Inside a taping head, an extension spring presses two rollers onto the carton. Its fixed end needs a hold that the user can shift to set the pressure.

- Two parallel plates, inner faces 94 mm apart, each 3 mm thick, with matching notches 6 mm wide.
- The spring's hook, of 1.5 mm wire, pulls at mid-width with up to 55 N and must not wander.
- The rear end is held by an M5 screw from outside; the front end is only located, and nothing may stand out of the front plate.
- On the way from notch to notch, its axis passes 5.4 mm from a lug at the rear plate.
- Ten a year. Dry, hand-adjusted.

The lug allows a radius of 5.4 mm at most, so the pin is 10 mm in diameter and passes with 0.4 mm to spare. It is turned from 303 stainless, which stays clean when handled and needs no coating.

The body is 94 mm long and fills the gap between the plates. At the front a 5.6 mm stub, 2.8 mm long, drops into the 6 mm notch and ends 0.2 mm below the outer face. The rear end is tapped M5, 12 mm deep, so loosening one screw frees the pin.

A groove 2 mm wide and 6 mm in diameter at mid-length keeps the hook centred. It is also the weakest section: 55 × 94 / 4 = 1,290 N mm over 21.2 mm³ is 61 MPa, well below yield.

The model, in CadQuery:

```python
"""Spring anchor."""

import cadquery as cq

PITCH = {3: 0.5, 4: 0.7, 5: 0.8, 6: 1, 8: 1.25}
INSIDE = 47
SIDE_T = 3
END_TAP = 12
ANCHOR_D, ANCHOR_NECK, ANCHOR_END, GROOVE_W = 10, 6, 5.6, 2


def drilled(diameter, depth):
    """A blind hole up from z = 0, with the drill's point over it."""
    return turned([(0, 0), (0, depth + 0.3 * diameter), (diameter, depth), (diameter, 0)])


def tapped(thread, depth):
    """A blind tapped hole up from z = 0, drilled three pitches deeper."""
    hole = cq.Workplane("XY").circle(thread / 2).extrude(depth)
    return hole.union(drilled(thread - PITCH[thread], depth + 3 * PITCH[thread]))


def turned(outline):
    """A body of revolution about z from (diameter, z)."""
    return (
        cq.Workplane("XZ")
        .polyline([(d / 2, z) for d, z in outline])
        .close()
        .revolve(360, (0, 0, 0), (0, 1, 0))
    )


def ring(outside, bore, length):
    return cq.Workplane("XY").circle(outside / 2).circle(bore / 2).extrude(length)


ANCHOR_TIP = SIDE_T - 0.2

pin = (
    cq.Workplane("XY")
    .circle(ANCHOR_D / 2)
    .extrude(2 * INSIDE)
    .union(cq.Workplane("XY").circle(ANCHOR_END / 2).extrude(2 * INSIDE + ANCHOR_TIP))
    # a groove for the hook
    .cut(ring(ANCHOR_D, ANCHOR_NECK, GROOVE_W).translate((0, 0, INSIDE - GROOVE_W / 2)))
    .cut(tapped(5, END_TAP))
)

result = pin
```
